This is the slewing body of a palletising robot: it carries the shoulder joint, two motors and a spring balancer. Datum is the slewing axis at the table's top face; x forward, y left, z up.

- Table: 520 bore 21 deep, fifteen M12 on a 584 circle, a 12 mm dowel in the sixteenth place, at -11.25 degrees. On the axis, a 165 x 18 bearing and a 120 x 10 seal.
- Slewing motor: upright at (-57.5, -177), face at z 43.
- Shoulder axis: along y at x 312, z 308. Reducer seat at y 20, pilot 310, sixteen M12 on 340. Motor face at y -85.
- Both motors: pilot 114.3, four M12 on 200.
- Balancer: 50 mm pivot pins along y at x -180, z 288. Pin flanges seat at y -35 and 395; the can between is 328 wide.
- Two M10 stop buffers, 255 from the shoulder axis, 39 degrees below forward and 124.5 above.
- Small fixings: four M8 on 72 for each pin flange. Two harness clamps, each on two M6 96 apart: on the floor at (75, 205) and on the cheek at (90, -44), z 338. Shoulder motor's hood: two M6 120 apart at y -110, z 430. User's cable bracket: two M10 56 apart at (90, 406), z 96. M8 grease nipples: in the floor at (-190, -110), and in the cheek's outer face at x 312, z 186.

Peaks: 9,800 N m slewing, 15,500 at the shoulder, 27 kN from the balancer. Outdoor grit and knocks. 400 a year.

One casting holds all these axes in line; a weldment would need many plates and stress relief before boring. At 400 a year a sand mould with cores fits, and ductile iron takes the knocks and reversing loads that grey iron might not.

The floor is 30 mm thick and carries the table's screws. The shoulder cheek grows out of it in a flared skirt, cored hollow under the drum, with an outer wall that closes its front to a box; an open web would twist when the arm slews. Two ribs sweep from the cheek down to the floor.

The balancer sits between two upright webs, about 33 mm thick at the foot inside a raised rim. The shorter is 170 long there: 13.5 kN x 258 mm / (33 x 170² / 6) = 22 MPa. Coved feet spread that into the floor.

Machined faces carry 3 mm of stock. Four through-holes in the floor bolt the casting to its fixture.

The model, in CadQuery:

```python
"""Turret. z = 0 lies 362 below the table's top face. J1 is the slewing axis, J2 the shoulder's."""

import math
import cadquery as cq


WAYS = {"+X": (1, 0, 0), "-X": (-1, 0, 0), "+Y": (0, 1, 0), "-Y": (0, -1, 0), "+Z": (0, 0, 1), "-Z": (0, 0, -1)}
PITCH = {3: 0.5, 4: 0.7, 5: 0.8, 6: 1, 8: 1.25, 10: 1.5, 12: 1.75, 16: 2, 20: 2.5, 24: 2, 36: 2}
CLEARANCE = {3: 3.4, 4: 4.5, 5: 5.5, 6: 6.6, 8: 9, 10: 11, 12: 13.5, 16: 17.5, 20: 22}


def seat(plane, d, depth=0, over=0, fit=False):
    """A machined round face or bore, from `over` above its plane to `depth` below."""
    side = cq.Plane(plane.origin, plane.xDir, plane.yDir * -1)
    mouth = [(d / 2, -LEAD_IN), (d / 2 + LEAD_IN, 0)] if fit else [(d / 2, over)]
    section = [(0, -depth), (d / 2, -depth), *mouth, (0, mouth[-1][1])]
    return cq.Workplane(side).polyline(section).close().revolve(360, (0, 0), (0, 1))


def flat(plane, w, h, r, over):
    """A machined pad, w by h with corners r."""
    return cq.Workplane(plane).placeSketch(cq.Sketch().rect(w, h).vertices().fillet(r)).extrude(over)


def spigot(plane, d, height, outside):
    """A pilot of diameter d that is left standing on a machined shoulder."""
    return cq.Workplane(plane).circle(outside / 2).circle(d / 2).extrude(height + 1)


def holes(plane, at, d, depth, screw=0, thread=0):
    """Like holes: drill d and depth, the screw's size, the thread's depth."""
    room = cq.Workplane(plane).pushPoints(at).circle(d / 2).extrude(-depth)
    if thread:
        room = room.union(cq.Workplane(plane).pushPoints(at).circle(screw / 2).extrude(-thread))
    return room


def facing(way, x=0, y=0, z=0, across=None):
    return cq.Plane((x, y, z), WAYS[across or ("+Y" if "X" in way else "+X")], WAYS[way])


def polar(r, angle, x=0, y=0):
    return x + r * math.cos(math.radians(angle)), y + r * math.sin(math.radians(angle))


def circle(pcd, count, first=0):
    return [polar(pcd / 2, first + 360 * i / count) for i in range(count)]


def grid(xs, ys):
    return [(x, y) for x in xs for y in ys]


def both(size):
    return -size, size


def rect(x0, x1, y0, y1, r=0):
    return [(x0, y0, r), (x1, y0, r), (x1, y1, r), (x0, y1, r)]


def centred(w, h, r=0):
    return rect(-w / 2, w / 2, -h / 2, h / 2, r)


def tapped(plane, at, screw, thread):
    return holes(plane, at, round(screw - PITCH[screw], 1), thread + math.ceil(2 * PITCH[screw]), screw, thread)


def cleared(plane, at, screw, depth):
    return holes(plane, at, CLEARANCE[screw], depth + 1)


def port(plane, screw, depth):
    """A grease way, tapped for a nipple or a plug: right through, if the wall is thin."""
    return holes(plane, [(0, 0)], round(screw - PITCH[screw], 1), depth, screw, depth - 3 if depth < 30 else 1.5 * screw)


J2_X, J2_Z = 312, 670
STOCK = 3  # left on cast faces that are machined
DRAFT = 1
LEAD_IN = 0.5
H7 = 0.02  # a sliding bore over size
F7 = {160: 0.08, 520: 0.15}  # the mean play of a large spigot, H7/f7, by its diameter
TOOLING = 8  # holes by which a casting is screwed to its fixture
NIPPLE = 8
MAIN_MOTOR_PILOT, MAIN_MOTOR_PCD = 114.3, 200
J2_UNIT_D, J2_UNIT_PILOT, J2_UNIT_RING = 370, 310, circle(340, 16)
STRAP_FIXINGS = grid([0], both(48))
TABLE_D = 620
TABLE_TOP = 362
TURRET_FIXINGS = circle(584, 16, 11.25)[:-1]
TURRET_PILOT, TURRET_PILOT_H, TABLE_DOWEL = 520, 20, polar(292, -11.25)
GEAR_MODULE, CENTRE_GEAR_TEETH, J1_PINION_TEETH = 3, 94, 30
J1_MOTOR_AT = polar(GEAR_MODULE * (CENTRE_GEAR_TEETH + J1_PINION_TEETH) / 2, -108)
FLOOR_Z, J1_MOTOR_Z = 392, 405
CHEEK_D, CHEEK_Y, J2_Y = 410, -110, 20
MOTOR_SETBACK = 105  # from a main reducer's flange to its motor's face
TRUNNION_X = -180
TRUNNION_Z = 650
BALANCER_Y = 180
BRACKET_IN, BRACKET_OUT = 165, 215  # from the balancer's middle
BRACKET_MIDDLE, BRACKET_PANEL, COVE = (BRACKET_IN + BRACKET_OUT) / 2 + STOCK, 4, 14
STOP_R, STOP_Y, BUFFER_H = 255, 24, 16
STOPS = [cq.Location(facing("-Y", J2_X, STOP_Y, J2_Z)) * cq.Location((0, 0, 0), (0, 0, 1), angle)
         * cq.Location((STOP_R, -way * BUFFER_H, 0)) * cq.Location((0, 0, 0), (1, 0, 0), -way * 90)
         for angle, way in ((-39, 1), (124.5, -1))]
TURRET_TOOLING = holes(facing("+Z", z=FLOOR_Z), [(-215, 290), (190, 305), (-60, 335), (205, -275)], TOOLING, 36)
TURRET_HOLES = cleared(facing("+Z", z=FLOOR_Z), TURRET_FIXINGS, 12, 33)
TRUNNION_FIXINGS = circle(72, 4, 45)
SHOULDER_HOOD_FIXINGS = grid(both(60), [122])
CHEEK_RIBS, CHEEK_RIB_W = (140, 222), 34
CHEEK_SKIRT = [(388, 74, 296, -138, 46, 56), (402, 88, 312, -122, 33, 48), (424, 95, 368, -114, 25, 44), (456, 98, 428, -110, 21, 42),
               (496, 100, 454, -107, 20, 46), (544, 102, 458, -106, 20, 54), (600, 105, 446, -105, 20, 58), (670, 110, 430, -104, 20, 58)]
CHEEK_HOLLOWS = [([(-160, -254), (-20, -254), (68, -218), (100, -160), (0, 0), (-160, -60)], 12, 72),
                 ([(-160, -254), (-56, -254), (0, -180), (-160, -60)], 18, 140)]
OPTION_PAD = facing("+Y", 90, 406, 458, "+Z")  # for the user's cable bracket
FLOOR_CLAMP = cq.Plane(cq.Location((75, 205, FLOOR_Z), (0, 0, 1), 48))
CHEEK_CLAMP = facing("-X", 90, -44, 700, "+Z")  # high up, so that 0.6 m of the harness lies along J1
TURRET_INLETS = [port(facing("+Z", -190, -110, FLOOR_Z), NIPPLE, 34), port(facing("-Y", J2_X, CHEEK_Y, J2_Z - 122), NIPPLE, 60)]
TURRET_CUTS = [
    seat(facing("-Z", z=TABLE_TOP - TURRET_PILOT_H), TURRET_PILOT + 10, over=STOCK),
    spigot(facing("-Z", z=TABLE_TOP - STOCK), TURRET_PILOT + 1, TURRET_PILOT_H - STOCK, TURRET_PILOT + 8),
    spigot(facing("-Z", z=TABLE_TOP), TURRET_PILOT - F7[TURRET_PILOT], TURRET_PILOT_H, 630),
    seat(facing("-Z", z=TABLE_TOP), 486, over=STOCK),
    holes(facing("-Z", *TABLE_DOWEL, TABLE_TOP), [(0, 0)], 12, 14),
    *TURRET_INLETS,
    seat(facing("-Z", z=TABLE_TOP), 165 + H7, 18, fit=True),
    seat(facing("-Z", z=TABLE_TOP + 18), 150, 2),
    seat(facing("-Z", z=TABLE_TOP + 20), 120, 12, fit=True),
    flat(facing("+Z", *J1_MOTOR_AT, J1_MOTOR_Z), 184, 184, 11, over=STOCK),
    seat(facing("+Z", *J1_MOTOR_AT, J1_MOTOR_Z), MAIN_MOTOR_PILOT + H7, 44, fit=True),
    tapped(facing("+Z", *J1_MOTOR_AT, J1_MOTOR_Z), circle(MAIN_MOTOR_PCD, 4, 45), 12, 22),
    TURRET_HOLES,
    *[tapped(pad, STRAP_FIXINGS, 6, 14) for pad in (FLOOR_CLAMP, CHEEK_CLAMP)],
    seat(facing("+Y", J2_X, J2_Y, J2_Z), 376, over=STOCK),
    seat(facing("+Y", J2_X, J2_Y, J2_Z), J2_UNIT_PILOT + H7, 74, fit=True),
    tapped(facing("+Y", J2_X, J2_Y, J2_Z), J2_UNIT_RING, 12, 24),
    flat(facing("-Y", J2_X, J2_Y - MOTOR_SETBACK, J2_Z), 184, 184, 11, over=STOCK),
    seat(facing("-Y", J2_X, J2_Y - MOTOR_SETBACK, J2_Z), MAIN_MOTOR_PILOT + H7, 32, fit=True),
    tapped(facing("-Y", J2_X, J2_Y - MOTOR_SETBACK, J2_Z), circle(MAIN_MOTOR_PCD, 4, 45), 12, 20),
    tapped(facing("-Y", J2_X, CHEEK_Y, J2_Z), SHOULDER_HOOD_FIXINGS, 6, 14),
    *[cut for way, side in (("+Y", 1), ("-Y", -1)) for face in [facing(way, TRUNNION_X, BALANCER_Y + side * BRACKET_OUT, TRUNNION_Z)]
      for cut in (seat(face, 100, over=6), seat(face, 50, 52, fit=True), tapped(face, TRUNNION_FIXINGS, 8, 18))],
    tapped(OPTION_PAD, grid(both(28), [0]), 10, 20),
    *[tapped(cq.Plane(stop), [(0, 0)], 10, 20) for stop in STOPS]]


def outline(plane, corners):
    """A wire on the plane, from corners (x, y) or (x, y, radius)."""
    wire = cq.Wire.makePolygon([cq.Vector(*corner[:2]) for corner in corners], close=True)
    for r in {corner[2] for corner in corners if corner[2:] and corner[2]}:
        spots = [corner[:2] for corner in corners if corner[2:] == (r,)]
        wire = wire.fillet2D(r, [v for v in wire.Vertices() if any(math.dist((v.X, v.Y), spot) < 1e-4 for spot in spots)])
    return wire.moved(cq.Location(plane))


def slab(plane, corners, height, draft=0):
    """Extrudes an outline off its plane; with draft it narrows on the way."""
    return cq.Workplane(plane).add(outline(plane, corners)).toPending().extrude(height, taper=draft)


def spin(plane, section):
    """Revolves a closed section (radius, z) about the plane's normal."""
    side = cq.Plane(plane.origin, plane.xDir, plane.yDir * -1)
    return cq.Workplane(side).add(outline(side, section)).toPending().revolve(360, (0, 0), (0, 1))


def barrel(plane, stations):
    """A solid of revolution through stations (diameter, z)."""
    return spin(plane, [(0, stations[0][1]), *[(d / 2, *rest) for d, *rest in stations], (0, stations[-1][1])])


def machine(piece, *cuts):
    """Takes seats, flats and holes out of the piece."""
    for cut in cuts:
        piece = piece.cut(cut)
    return piece


def coved_foot(x0, x1, y0, y1, r):
    """The fillet that runs round the foot of a web on the turret's floor."""
    return cq.Workplane(obj=cq.Solid.makeLoft(
        [outline(facing("+Z", z=FLOOR_Z + z), rect(x0 - flare, x1 + flare, y0 - flare, y1 + flare, r + flare))
         for flare, z in (polar(COVE, angle, COVE - 1, COVE - 2) for angle in range(260, 170, -20))]))


def bracket(side, corners, bay):
    """An upright web of the turret, which thins as it rises. Its outer face is sunk between a raised rim and the trunnion's boss."""
    half, y = (BRACKET_OUT - BRACKET_IN) / 2, BALANCER_Y + side * BRACKET_MIDDLE
    panel = (
        cq.Sketch()
        .face(outline(facing("+Z"), bay))
        .push([(TRUNNION_X, TRUNNION_Z)])
        .circle(62, mode="s")
        .reset()
        .vertices()
        .fillet(14)
    )
    recess = (
        cq.Workplane(facing("-Y", 0, y + side * BRACKET_PANEL))
        .placeSketch(panel)
        .extrude(-side * 2 * half)
        .faces("|Y")
        .edges()
        .fillet(8)
    )
    taper = [(-half - 5, TABLE_TOP), (half + 5, TABLE_TOP), (half - 1, 720), (1 - half, 720)]
    return (
        slab(facing("-Y", 0, y + 2 * half), corners, 4 * half)
        .intersect(slab(facing("+X", -400, y), taper, 800))
        .edges("not |Y")
        .filter(lambda edge: edge.Center().z > FLOOR_Z)
        .fillet(7)
        .cut(recess)
    )


def stop_boss(stop):
    plane = cq.Plane(stop * cq.Location((0, 0, 0), (1, 0, 0), 90) * cq.Location((0, 0, -28)))
    return slab(plane, [(-62, 0), (-92, -104), (-76, -116), (32, -30), (32, 0)], 56).edges().fillet(6)


def cheek_rib(x):
    """A buttress that sweeps from the cheek's cradle down to the floor."""
    return (
        slab(facing("+X", x), [(0, FLOOR_Z - 20), (150, FLOOR_Z - 20), (66, FLOOR_Z + 16, 80), (0, 520)], CHEEK_RIB_W)
        .faces("|X")
        .edges()
        .filter(lambda edge: edge.Center().y > 1 and edge.Center().z > FLOOR_Z - 19)
        .fillet(6)
    )


def turret_skin():
    sole, foot = facing("+Z", z=TABLE_TOP - STOCK), FLOOR_Z - 6
    cheek = facing("-Y", J2_X, J2_Y + STOCK, J2_Z)
    skirt = (
        cq.Workplane(obj=cq.Solid.makeLoft([outline(facing("+Z", z=z), rect(*sizes)) for z, *sizes in CHEEK_SKIRT]))
        .union(barrel(cheek, [(CHEEK_D, 0), (CHEEK_D, 55, 70), (304, J2_Y + STOCK - CHEEK_Y, 16)]))
        .cut(slab(cheek, rect(-260, 260, -J2_UNIT_D / 2 - 22, 260), -60))
    )
    skin = barrel(facing("+Z"), [(TABLE_D + 4, TABLE_TOP - STOCK), (TABLE_D + 2, FLOOR_Z)])
    skin = skin.union(slab(sole, [(-272, 0), (235, 0), (235, 300, 70), (175, 416, 30), (-272, 416, 24)], FLOOR_Z - TABLE_TOP + STOCK, DRAFT))
    skin = skin.union(slab(sole, [(110, -260), (205, -302, 14), (240, -270, 14), (240, -150)], FLOOR_Z - TABLE_TOP + STOCK, DRAFT))  # zeroing lug
    skin = skin.edges(">Z").fillet(5)
    skin = skin.union(spin(sole, [(245, 0), (246, -TURRET_PILOT_H), (TURRET_PILOT / 2 + 2, -TURRET_PILOT_H), (TURRET_PILOT / 2 + STOCK, 0)]))
    skin = skin.union(skirt)
    skin = skin.union(bracket(1, [(-250, foot), (152, foot), (148, 480, 60), (-120, 710, 55), (-240, 710, 55)],
                              [(-224, 418), (126, 418), (124, 467), (-89, 650), (-216, 650)]))
    skin = skin.union(bracket(-1, [(-254, foot), (-84, foot), (-120, 710, 55), (-240, 710, 55)],
                              [(-228, 418), (-112, 418), (-137, 640), (-219, 640)]))
    for side, x0, x1 in ((1, -249, 151), (-1, -253, -87)):
        skin = skin.union(coved_foot(x0, x1, *[BALANCER_Y + side * BRACKET_MIDDLE + y for y in both(29)], 8))
    skin = skin.union(slab(facing("+Z", *J1_MOTOR_AT, foot), centred(180, 180, 12), J1_MOTOR_Z + STOCK - foot, DRAFT))
    skin = skin.union(slab(CHEEK_CLAMP, rect(-80, 31, -63, 70, 10), -28))
    skin = skin.union(slab(facing("+Z", OPTION_PAD.origin.x, OPTION_PAD.origin.y, foot), rect(-18, 18, -36, 0, 5), 118, DRAFT))
    for x in CHEEK_RIBS:
        skin = skin.union(cheek_rib(x))
    for stop in STOPS:
        skin = skin.union(stop_boss(stop))
    return skin


def turret_core():
    core = barrel(facing("+Y", J2_X, 0, J2_Z),
                  [(106, CHEEK_Y - 5), (106, J2_Y - 74), (J2_UNIT_PILOT - 8, J2_Y - 74), (J2_UNIT_PILOT - 8, J2_Y + 10)])
    for corners, r, depth in CHEEK_HOLLOWS:
        hollow = cq.Sketch().face(outline(facing("+Z"), corners)).circle(CHEEK_D / 2 - 12, mode="s").reset().vertices().fillet(r)
        core = core.union(cq.Workplane(facing("-Y", J2_X, -8, J2_Z)).placeSketch(hollow).extrude(depth))
    core = core.union(slab(facing("-Y", J2_X, J2_Y - MOTOR_SETBACK - STOCK, J2_Z), centred(196, 196, 16), 30))
    for x, y in ((0, 0), J1_MOTOR_AT):
        core = core.union(cq.Workplane(facing("+Z", x, y, TABLE_TOP - 30)).circle(106 / 2).extrude(J1_MOTOR_Z - TABLE_TOP + 60))
    return core


result = machine(turret_skin().cut(turret_core()), TURRET_TOOLING, *TURRET_CUTS)
```
